A spraying drone's arm folds at a flat split, and this part locks the two halves together by hand, with wet gloves and no tools. Distances run outboard from the split. The inner half carries a male M48 x 1.5 thread, 8 mm long, with a shoulder 10.5 mm inboard of the split. The outer half is 46.2 mm across for 3 mm, then 45.2 mm up to 29 mm, then 43 mm up to a fixed collar at 44 mm; an O-ring, 42 x 2 mm, sits in a groove at 22 mm. Unlocked, the part must draw back clear of the split and stay on the arm. The joint bends with 63 N·m, and vibration must not loosen it. 1,200 a year.

A threaded sleeve pulls the split shut all round. It is 42 mm long: drawn back against the collar, it clears the split by 2 mm; screwed home, it reaches 8 mm over the inner half.

A rib at its rear, 43.2 mm in bore, pulls on the outer half's step from 45.2 to 43 mm. The overlap is 1 mm, so 63 N·m presses it with 63,000 / (π × 22.1² × 1) = 41 MPa, before tightening.

The 45.4 mm bore squeezes the O-ring by 15 %, and its friction keeps the sleeve from turning. At assembly the ring, 46 mm across, passes through the thread's 46.4 mm core, and a 1.5 mm lead-in then compresses it.

Sixteen flutes give wet gloves a grip. They run the full length, so the blank is a slice of 54 mm extrusion that only needs turning inside and at its ends. Anodising and grease keep the thread from galling.

The part in build123d (millimetres):

```python
"""Lock sleeve. Its threaded mouth lies on z = 0 and z runs outboard: the split is at z = -2 when it is drawn back, and at z = 8 when it is screwed home."""

from build123d import *

LOCK_D = 48
LOCK_CORE = 46.4
LOCK_RELIEF = 2.5
SPIGOT_D = 45.2
BARREL_D = 43
SLEEVE_D = 54
SLEEVE_L = 42
SLEEVE_RIB = 5
SLEEVE_THREAD = 10
FLUTES = 16
RING_LEAD = 1.5  # the greased ring passes clear through the sleeve's thread, and a lead-in of 18 degrees (ISO 3601-2) then squeezes it by 15 %


def turned(profile, axis=Axis.Z):
    """A solid of revolution about z or x, from corners (radius, distance along the axis)."""
    points = [(r, 0, h) if axis == Axis.Z else (h, 0, r) for r, h in profile]
    return Solid.revolve(Face(Wire.make_polygon(points)), 360, axis)


def sleeve_section():
    with BuildSketch() as section:
        Circle(SLEEVE_D / 2)
        with PolarLocations(SLEEVE_D / 2 + 1.4, FLUTES):
            Circle(2.5, mode=Mode.SUBTRACT)
        Circle(BARREL_D / 2 - 1, mode=Mode.SUBTRACT)
    return section.sketch.face()


RELIEF_END = SLEEVE_THREAD + LOCK_RELIEF
SLEEVE_MOUTH = [(LOCK_D / 2 + 0.4, 0), (LOCK_D / 2, 0.4), (LOCK_D / 2, SLEEVE_THREAD), (LOCK_D / 2 + 0.2, SLEEVE_THREAD), (LOCK_D / 2 + 0.2, RELIEF_END)]
SLEEVE_BORE = [(LOCK_CORE / 2, RELIEF_END), (SPIGOT_D / 2 + 0.1, RELIEF_END + RING_LEAD),
               (SPIGOT_D / 2 + 0.1, SLEEVE_L - SLEEVE_RIB), (BARREL_D / 2 + 0.1, SLEEVE_L - SLEEVE_RIB), (BARREL_D / 2 + 0.1, SLEEVE_L)]
SLEEVE_ENDS = [(SLEEVE_D / 2 - 1.4, 0), (SLEEVE_D / 2 + 0.35, 5), (SLEEVE_D / 2 + 0.35, SLEEVE_L - 5), (SLEEVE_D / 2 - 2.15, SLEEVE_L)]

with BuildPart() as sleeve:
    extrude(sleeve_section(), SLEEVE_L)
    add(turned(SLEEVE_MOUTH + SLEEVE_BORE + SLEEVE_ENDS[::-1]), mode=Mode.INTERSECT)

result = sleeve.part
```
